Inside a servo motor's encoder, one piece has to aim a lamp through a glass mask at a code disc. It sits on a metal platform: heights are from there, angles anticlockwise from the right, seen from above. The platform has a 13 mm neck 2.5 mm high, a 2.5 mm dowel at radius 13.3 and 120°, and M2 threads at radius 13.3 and 45°, 165° and 285° for 10 mm posts, which stand on this piece and carry a board at 12 mm. A housing with a 31.7 mm bore comes down over it all afterwards; at 80°, 200° and 320° its ears, 5.6 mm wide and 2.5 mm high, reach in to radius 11 on the platform and are screwed down from above.

The lamp is a 4.7 mm can, 4.8 mm long, with a 5.4 mm flange. Its beam rises at radius 8.8 and 0°, and its two 0.45 mm legs, 2.54 mm apart, must reach the board at radius 13.6. The mask is 5 x 6.4 x 0.5 mm, its upper face 0.4 mm below the disc. The disc is 21 mm across, at 9.6 mm, on a hub of 10.2 mm. The platform nears 100 °C; 100,000 a year.

The lamp has to stay aimed while the metal below it heats up, so I mould the piece in PPS-GF40: it holds its size near 100 °C and conducts little heat to the lamp.

Moulding alone would not centre it well enough. The pilot bore and dowel slot are therefore finished by milling in one holding, to 13.04 mm and 2.52 mm. The slot is 0.3 mm longer along the radius, so the neck alone centres the piece and the dowel only stops it turning.

The plate is 2 mm thick, which puts the board at 12 mm on its posts. A cradle holds the can on a seat at 3.6 mm, and a pocket at 8.7 mm takes the mask, which sets the 0.4 mm gap with no adjustment. The cradle clears the hub's flange by about 0.4 mm. An upright outside the disc, 1.6 mm clear of its rim, funnels both legs into 0.6 mm holes that line up with the board.

CAD program (CadQuery, mm):

```python
"""Encoder base. The platform's face is at z = 70, so heights above it are z less 70."""

import math
import cadquery as cq

LEAD_IN = 0.3
PLATFORM_Z = 70
NECK_D = 13
POST_R = 13.3
POST_ANGLE = 45
DOWEL_D = 2.5
DOWEL_ANGLE = 120
MOULD_DRAFT = 0.7
DISC_Z = 79.6
TRACK_R = 8.8
MASK, OPTICAL_GAP, MASK_PLAY, MASK_POCKET_H = (5, 6.4, 0.5), 0.4, 0.06, 0.3
BASE_D, BASE_T, BASE_ARM_W, BASE_PLAY, CRADLE = 20.6, 2, 4.6, 0.04, (6.8, 8.2)
DOWEL_SLOT_L, DOWEL_PLAY = 0.3, 0.02
GUIDE, GUIDE_SLOT, GUIDE_HOLE, GUIDE_HOLE_L = (3.2, 5.6), (1.4, 3.9), 0.6, 1.5
LAMP_D = 4.7
LAMP_FLANGE = (5.4, 0.2)
LAMP_SEAT_Z = 73.6
LAMP_LEG_PITCH = 2.54
LAMP_LEG_R = 13.6
POST_L = 10
MASK_Z, DECK_Z = DISC_Z - OPTICAL_GAP - MASK[2], PLATFORM_Z + BASE_T
ENCODER_BOARD_Z = DECK_Z + POST_L
CLEARANCE = {2: 2.3, 2.5: 2.8, 3: 3.4}


def slope(degrees):
    return math.tan(math.radians(degrees))


def polar(radius, degrees):
    return radius * math.cos(math.radians(degrees)), radius * math.sin(math.radians(degrees))


def three(radius, start):
    return [polar(radius, start + 120 * k) for k in range(3)]


def across(z):
    return cq.Workplane("XY", origin=(0, 0, z))


POSTS = three(POST_R, POST_ANGLE)
LAMP_LEGS = [(LAMP_LEG_R, side * LAMP_LEG_PITCH / 2) for side in (-1, 1)]


def radial_slot(radius, angle, length, width):
    """A slot through the base's thickness, lying along a radius; its length is between centres."""
    return across(PLATFORM_Z).center(*polar(radius, angle)).slot2D(length + width, width, angle).extrude(BASE_T)


def oblong(length, width, radius):
    return cq.Sketch().rect(length, width).vertices().fillet(radius)


def drafted_block(x, sizes, radius, top):
    """An upright with round corners on the encoder's platform."""
    height = top - PLATFORM_Z
    lean = 2 * height * slope(MOULD_DRAFT)
    foot = oblong(sizes[0], sizes[1], radius)
    head = oblong(sizes[0] - lean, sizes[1] - lean, radius)
    return (
        cq.Workplane("XY")
        .placeSketch(foot, head.moved(cq.Location(cq.Vector(0, 0, height))))
        .loft()
        .translate((x, 0, PLATFORM_Z))
    )


def cone(x, y, z, bottom_r, top_r, height):
    return cq.Workplane(obj=cq.Solid.makeCone(bottom_r, top_r, height, cq.Vector(x, y, z)))


def base_cores(stock):
    """What is open to the base's underside: the pilot bore, the lamp's seat, and the way of its legs."""
    bore_r, can_r, flange_r = (NECK_D + BASE_PLAY) / 2 - stock, (LAMP_D + BASE_PLAY) / 2, LAMP_FLANGE[0] / 2 + 0.1
    mouth, funnel = LEAD_IN + stock, ENCODER_BOARD_Z - LEAD_IN - GUIDE_HOLE_L
    cores = (
        cq.Workplane("XZ")
        .polyline([(0, PLATFORM_Z), (bore_r + mouth, PLATFORM_Z), (bore_r, PLATFORM_Z + mouth), (bore_r, LAMP_SEAT_Z),
                   (0, LAMP_SEAT_Z)])
        .close()
        .revolve(360, (0, 0, 0), (0, 1, 0))
        .union(cone(TRACK_R, 0, PLATFORM_Z, flange_r + 0.05, flange_r, LAMP_SEAT_Z - PLATFORM_Z))
        .union(cone(TRACK_R, 0, PLATFORM_Z, can_r + 0.1, can_r, MASK_Z - PLATFORM_Z))
        .union(
            cq.Workplane("XY", origin=(TRACK_R, 0, PLATFORM_Z))
            .box(LAMP_LEG_R - TRACK_R, GUIDE_SLOT[1] - 0.2, BASE_T, centered=(False, True, False))
        )
        .union(drafted_block(LAMP_LEG_R, GUIDE_SLOT, 0.3, funnel))
    )
    for x, y in LAMP_LEGS:
        cores = cores.union(cone(x, y, funnel, GUIDE_HOLE / 2 + 0.2, GUIDE_HOLE / 2, GUIDE_HOLE_L))
    return cores


stock = 0

base = across(PLATFORM_Z).circle(BASE_D / 2).extrude(BASE_T)
for angle in (POST_ANGLE, POST_ANGLE + 120, POST_ANGLE + 240, DOWEL_ANGLE):
    base = base.union(radial_slot(POST_R / 2, angle, POST_R, BASE_ARM_W))

# the cradle aims the lamp and holds the mask in a pocket; the guide leads the lamp's legs to their holes in the board
base = (
    base.union(drafted_block(TRACK_R, CRADLE, 1, MASK_Z + MASK_POCKET_H))
    .union(drafted_block(LAMP_LEG_R, GUIDE, 0.8, ENCODER_BOARD_Z - LEAD_IN))
    .union(drafted_block(TRACK_R + CRADLE[0] / 2, GUIDE, 0.8, MASK_Z))
    .cut(
        cq.Workplane("XY", origin=(TRACK_R, 0, MASK_Z))
        .box(MASK[0] + MASK_PLAY, MASK[1] + MASK_PLAY, MASK_POCKET_H, centered=(True, True, False))
    )
    .cut(base_cores(stock))
    .cut(across(PLATFORM_Z).pushPoints(POSTS).circle(CLEARANCE[2] / 2).extrude(BASE_T))
    .cut(radial_slot(POST_R, DOWEL_ANGLE, DOWEL_SLOT_L, DOWEL_D + DOWEL_PLAY - 2 * stock))
)

result = base
```
